In a robot arm's shoulder a 1.4 kg servo motor drives a toothed belt, and this piece must carry the motor and let it move 2.5 mm each way along the belt to set the tension, on 60 arms a year, indoors. Taking the motor's axis in mid-travel as datum, the motor has a 50 mm pilot and four holes for M5 on a 70 mm circle at 45° to the belt's direction, with its screws put in from the motor's side; the upright that receives the piece has a pocket 76 mm along the belt, 90.4 mm across and 6 mm deep, with M5 threads in its floor 18 mm along and 38 mm across to each side, and the rim of a hood passes 1.3 mm above the pocket's middle. The motor's peak torque of 1.7 N m acts on a belt pulley of 31.8 mm pitch diameter, and the tension is set with a spring scale.

The belt pulls with about 1.67 / 0.0159 = 105 N, which is little for four M5 screws, so position and access decide the shape. I mill the plate from 6061, 6 mm thick, and it lies flush in its pocket.

It is 70 mm long, so 3 mm stay free at each end for 2.5 mm of travel. At 90 mm wide it has 0.2 mm on each side, and the pocket guides it straight along the belt.

Four slots, 5.5 mm wide, give the travel under M5 screws with washers. The motor's screws come from behind, so their holes are tapped through the plate. The 50 mm bore centres the motor and has a lead-in on its side.

Two 3.4 mm holes on the centre line, 30 mm from the axis, take the hook of the spring scale. Only the end away from the driven pulley is pulled, as the other way slackens the belt; with a hole at each end, the plate fits either way round.

The part in OpenSCAD (millimetres):

```openscad
/* Shoulder motor plate. */

$fn = 192;

LEAD_IN = 0.5;
CLEARANCE = 5.5;  // M5
TENSION_TRAVEL = 2.5;
HOOK_D = 3.4;
eps = 0.01;

// The motor's flange
pilot = 50;
bolt_circle = 70;
thread = 5;
plate_t = 6;

// A plate that a spring scale pulls along its x to tension the belt
length = 70;
width = 90;
slots_x = 18;
slots_y = 38;
MOTOR_PLATE_R = 5;

module rounded_rectangle(length, width, r) {
    offset(r = r)
        square([length - 2 * r, width - 2 * r], center = true);
}

module slot(travel, d) {
    hull()
        for (side = [-1, 1])
            translate([side * travel, 0])
                circle(d = d);
}

// A pilot bore with its lead-in, from z = 0 upward
module recess(d, depth) {
    rotate_extrude()
        polygon([
            [0, -eps],
            [d / 2 + LEAD_IN + eps, -eps],
            [d / 2, LEAD_IN],
            [d / 2, depth + eps],
            [0, depth + eps]
        ]);
}

module motor_plate() {
    difference() {
        linear_extrude(plate_t)
            difference() {
                rounded_rectangle(length, width, MOTOR_PLATE_R);

                for (x = [-slots_x, slots_x], y = [-slots_y, slots_y])
                    translate([x, y])
                        slot(TENSION_TRAVEL, CLEARANCE);

                for (side = [-1, 1])
                    translate([side * (pilot + length) / 4, 0])
                        circle(d = HOOK_D);

                // The threads that the motor's screws go into
                for (a = [45 : 90 : 315])
                    rotate(a)
                        translate([bolt_circle / 2, 0])
                            circle(d = thread);
            }

        recess(pilot, plate_t);
    }
}

motor_plate();
```
